- Closes the open side of a motor pod that holds a speed controller; two per aircraft, 600 a year.
- Datum: the motor's axis, x outward along the arm.
- Pod outline: x from -50 to 45, y ±28. The inner corners have a radius of 5 mm. The outer end bows with a radius of 50, slants back at 16° and rounds into the flanks with 9 mm.
- Four M3 threads at x = -41 and 33, y = ±22, each in a 5 mm stop that stands 1 mm above the pod's rim.
- A soft foam gasket, 1.5 mm thick when free, lies on the rim round the stops.
- Must keep out jets of water from any side, and be removable for repairs.
- Nothing limits its height outward.

Nothing inside needs extra height, so a flat lid is enough, and a flat lid needs no mould. I cut it by laser from 5052 sheet, which stands weather well, then tumble and anodise it.

Its outline is the pod's own, so the gasket is covered to the edge. The four holes are 3.4 mm, clearance for M3. The screws draw the lid onto the metal stops, which leaves the foam at 1 mm, a third less than its free height. The squeeze is therefore the same however hard someone tightens the screws.

Between screws the lid has to hold the foam down over 74 mm along the flanks. I choose 1.52 mm sheet for that: the foam is soft, and the lid still weighs only about 21 g. There are no ribs or folded edges.

The model, in build123d:

```python
"""Pod lid."""

from math import acos, cos, radians, sin, tan
from build123d import *

POD_X = (-50, 45)
POD_W = 56
POD_R = 9
POD_BOW, POD_BOW_R = 16, 50  # slant and radius of the bowed outer end
POD_SCREWS = [(x, y) for x in (-41, 33) for y in (-22, 22)]
LID_T = 1.52


def outline(points):
    """A face from corners (x, y) or (x, y, radius)."""
    ends, edges = [], []
    for a, b, c in zip([points[-1], *points[:-1]], points, [*points[1:], points[0]]):
        corner, r = Vector(*b[:2]), b[2] if len(b) > 2 else 0
        u, v = (Vector(*a[:2]) - corner).normalized(), (Vector(*c[:2]) - corner).normalized()
        half = acos(max(-1, min(1, u.dot(v)))) / 2
        ends.append((corner + u * (r / tan(half)), corner + (u + v).normalized() * (r / sin(half) - r), corner + v * (r / tan(half))) if r else (corner,))
    for here, then in zip(ends, [*ends[1:], ends[0]]):
        if len(here) == 3:
            edges.append(Edge.make_three_point_arc(*here))
        if (then[0] - here[-1]).length > 1e-5:
            edges.append(Edge.make_line(here[-1], then[0]))
    face = Face(Wire(edges))
    return face if face.normal_at().Z > 0 else -face


CLEARANCE = {2.5: 2.9, 3: 3.4, 4: 4.5, 5: 5.5}
POD_APEX = POD_X[1] + POD_BOW_R * (1 / cos(radians(POD_BOW)) - 1)
POD_CORNER = POD_APEX - POD_W / 2 * tan(radians(POD_BOW))
POD_PLAN = [(POD_X[0], -POD_W / 2, 5), (POD_CORNER, -POD_W / 2, POD_R), (POD_APEX, 0, POD_BOW_R), (POD_CORNER, POD_W / 2, POD_R), (POD_X[0], POD_W / 2, 5)]
t = LID_T
hole = CLEARANCE[3]
opening = None

with BuildPart() as blank:
    with BuildSketch():
        add(outline(POD_PLAN))
        with Locations(POD_SCREWS):
            Circle(hole / 2, mode=Mode.SUBTRACT)
        if opening:
            add(outline(opening), mode=Mode.SUBTRACT)
    extrude(amount=t)

result = blank.part
```
